Design a fixed axle for an idler gear on the cheek of a robot's wrist. Set z 0 at the lower face of the gear's bearing, a 6202 (15 mm bore, 11 wide), whose inner ring has to be clamped.

The cheek's floor is at z −22. It has a 28 mm round seat, 3 mm deep, with 11 mm of iron under it that may be tapped. The gear's hub hangs down to z −5, with a 35 mm bore. In it, from z −1.5 to 0, lies a circlip whose lugs reach in to a radius of 13 mm. Above the bearing there are 18 mm to the cover.

The two meshes push the gear sideways with 1.5 kN together at peak, in both directions. It all runs in oil, and a fitter must be able to replace the gear. 1,500 a year.

The axle stands on its foot like a post and is held by one M8 screw down its 9 mm bore. Undo that, and gear and axle both come out. It is turned from C45 bar in one piece.

The foot fills the 28 mm seat, which locates it. The load acts 30 mm above the foot's face: 1.5 kN × 0.0305 m = 46 N m. A preload of about 25 kN on this foot resists some 95 N m before an edge lifts.

From z −3 to 0 the axle narrows to 20 mm. The full 28 would hit the circlip's lugs, while 20 still gives the inner ring a shoulder. The 15 mm journal ends at z 10.8, which is 0.2 short of the bearing's face, so a washer under the screw's head presses on the ring and not on the axle. Bending at the journal's root is about 29 MPa.

CAD program (CadQuery, mm):

```python
"""Idler axle."""

import cadquery as cq

CLEARANCE = {3: 3.4, 4: 4.5, 5: 5.5, 6: 6.6, 8: 9, 10: 11, 12: 13.5, 16: 17.5, 24: 25}
PLAY = 0.04  # off a spigot that slides into its seat
EDGE = 0.5

BEARING_B = (15, 35, 11)
GEAR_FLOOR = 116
CHEEK = 138
AXLE_FOOT = 3
START = GEAR_FLOOR - AXLE_FOOT - CHEEK

axle = (
    cq.Workplane("XY", origin=(0, 0, START))
    # spigot
    .circle((28 - PLAY) / 2)
    .extrude(-AXLE_FOOT - START)
    .faces(">Z")
    .edges()
    .chamfer(EDGE)
    # shoulder
    .faces(">Z")
    .workplane()
    .circle(20 / 2)
    .extrude(AXLE_FOOT)
    .faces(">Z")
    .edges()
    .chamfer(EDGE)
    # bearing seat
    .faces(">Z")
    .workplane()
    .circle(BEARING_B[0] / 2)
    .extrude(BEARING_B[2] - 0.2)
    # bore
    .faces(">Z")
    .workplane()
    .hole(CLEARANCE[8])
    .faces("<Z or >Z")
    .edges()
    .chamfer(EDGE)
)

result = axle
```
